Needed: the piece that closes the upper end of a travelling cylinder barrel and seals it on a standing rod. Datum: the barrel's end face; depths go down into the barrel.

- Barrel: 106 mm mouth to 19 mm, M105 × 2 thread from 19 to 50 mm, 100 H8 bore below 58 mm.
- Rod: 70 f7, hard chromed. Four 8 mm ports in its side feed the oil over the piston. At full stroke they stand at 67.5 to 75.5 mm, inside this piece, and must stay open.
- A slider with a 116 mm bore sits round the barrel's end, 0.2 mm below the datum, and must be kept on.
- Two M10 set screws, opposite each other, come through slider and barrel at 9 mm and press on this piece, to keep it from unscrewing.
- A port head comes down to 23 mm above the datum.
- At full stroke a bronze washer, 92 mm across and 6 mm thick, fixed to this piece, meets the piston. Its running face is at 82 mm.
- 300 bar inside; 236 kN on the thread at full stroke in a fault.
- Mud and rain outside.
- Quantity: 150 a year.

Rod, bore and thread must share one axis, so pilot, thread, bore and grooves are turned in a single chucking, from thick C45 tube.

Inside, two strips of guide material carry the rod, a U-cup holds the pressure and a wiper at the mouth keeps dirt out. Outside, an O-ring with a backing ring seals the pilot. The pilot is 100 f7 and stays free of zinc. In an H8 bore the gap is then 0.125 mm at most, which keeps the O-ring from being squeezed out.

The thread engages over 26 mm. Above it a plain neck, 105.8 mm across, takes the tips of the two set screws. A 126 mm rim seats on the barrel and overlaps the slider's bore. It is 12 mm thick, which leaves 11 mm to the port head, and has four 8 mm spanner holes.

A recess 92 mm wide and 4 mm deep in the inner end holds the washer, which stands 2 mm proud. Behind it the bore is 78 mm wide from 76 to 64 mm, so that the rod's ports stay open at full stroke.

The part in OpenSCAD (millimetres):

```openscad
// Gland. z = 0 is its inner end and z runs up, out of the barrel; the barrel's end face is at z = 80.

$fn = 192;
eps = 0.01;

SIDES = [0, 90, 180, 270];
BORE = 100;
ROD_D = 70;
RELIEF = 4;
WEAR_W = 9.7;  // grooves for 9.5 x 1.5 guide strip
WEAR_T = 1.5;
WASHER_D = 92;
WASHER_SUNK = 4;
GLAND_PILOT_L = 32;
GLAND_THREAD_TO = 62;
GLAND_SEAT = 80;
GLAND_L = 92;

// Grooves: [root diameter, z, width]
GLAND_SEAL = [ROD_D + 10, 58, 13];
GLAND_WIPER = [ROD_D + 8, GLAND_L - 7, 5];  // the wiper's housing to ISO 6195 A
WIPER_MOUTH = ROD_D + 5.5;
GLAND_THREAD_D = 105;
GLAND_NECK_D = 106;
GLAND_D = 126;
GLAND_PILOT_D = BORE - 0.05;

// Outlines: [diameter, z] from the lower end up
GLAND_OUT = [
    [BORE - 2.2, 0],
    [GLAND_PILOT_D, 3],
    [GLAND_PILOT_D, GLAND_PILOT_L],
    [GLAND_THREAD_D - 3, GLAND_PILOT_L],
    [GLAND_THREAD_D, GLAND_PILOT_L + 1.5],
    [GLAND_THREAD_D, GLAND_THREAD_TO],
    [GLAND_NECK_D - 0.2, GLAND_THREAD_TO],
    [GLAND_NECK_D - 0.2, GLAND_SEAT],
    [GLAND_D, GLAND_SEAT],
    [GLAND_D, GLAND_L - 1],
    [GLAND_D - 2, GLAND_L]
];
GLAND_IN = [
    [WASHER_D + 0.6, 0],
    [WASHER_D, 0.3],
    [WASHER_D, WASHER_SUNK],
    [ROD_D + 8, WASHER_SUNK],
    [ROD_D + 8, 16],
    [ROD_D + 0.5, 16],
    [ROD_D + 0.5, GLAND_WIPER[1] + 1],
    [WIPER_MOUTH, GLAND_WIPER[1] + 1],
    [WIPER_MOUTH, GLAND_L - 0.5],
    [WIPER_MOUTH + 1, GLAND_L]
];
GLAND_RELIEF = [GLAND_THREAD_D - 3, GLAND_THREAD_TO - RELIEF, RELIEF];
GLAND_ORING = [BORE - 5.6, 10, 5.9];  // O-ring 94 x 3.5 with its backing ring
GLAND_WEAR = [for (z = [21, 36]) [ROD_D + 2 * WEAR_T, z, WEAR_W]];
GLAND_SPANNER_HOLE_D = 8;
GLAND_SPANNER_HOLE_DEPTH = 8;
GLAND_SPANNER_R = 52;


// The face that is revolved: both lists give [diameter, z] from the lower end up.
module half_section(outside, inside) {
    points = concat(outside, [for (i = [len(inside) - 1 : -1 : 0]) inside[i]]);
    polygon([for (p = points) [p[0] / 2, p[1]]]);
}

// The sections of grooves, from their roots to the diameter rim.
module groove_sections(grooves, rim) {
    for (g = grooves)
        translate([min(g[0], rim) / 2, g[1]])
            square([abs(rim - g[0]) / 2, g[2]]);
}

// The room of a drilled hole that goes down from z = 0.
module bit(d, depth) {
    rotate_extrude()
        polygon([
            [0, -depth - d / 2 * tan(31)],
            [d / 2, -depth],
            [d / 2, eps],
            [0, eps]
        ]);
}

difference() {
    rotate_extrude()
        difference() {
            half_section(GLAND_OUT, GLAND_IN);
            groove_sections([GLAND_ORING, GLAND_RELIEF], GLAND_NECK_D);
            groove_sections(concat(GLAND_WEAR, [GLAND_SEAL, GLAND_WIPER]), ROD_D);
        }
    for (angle = SIDES)
        rotate(angle)
            translate([GLAND_SPANNER_R, 0, GLAND_L])
                bit(GLAND_SPANNER_HOLE_D, GLAND_SPANNER_HOLE_DEPTH);
}
```
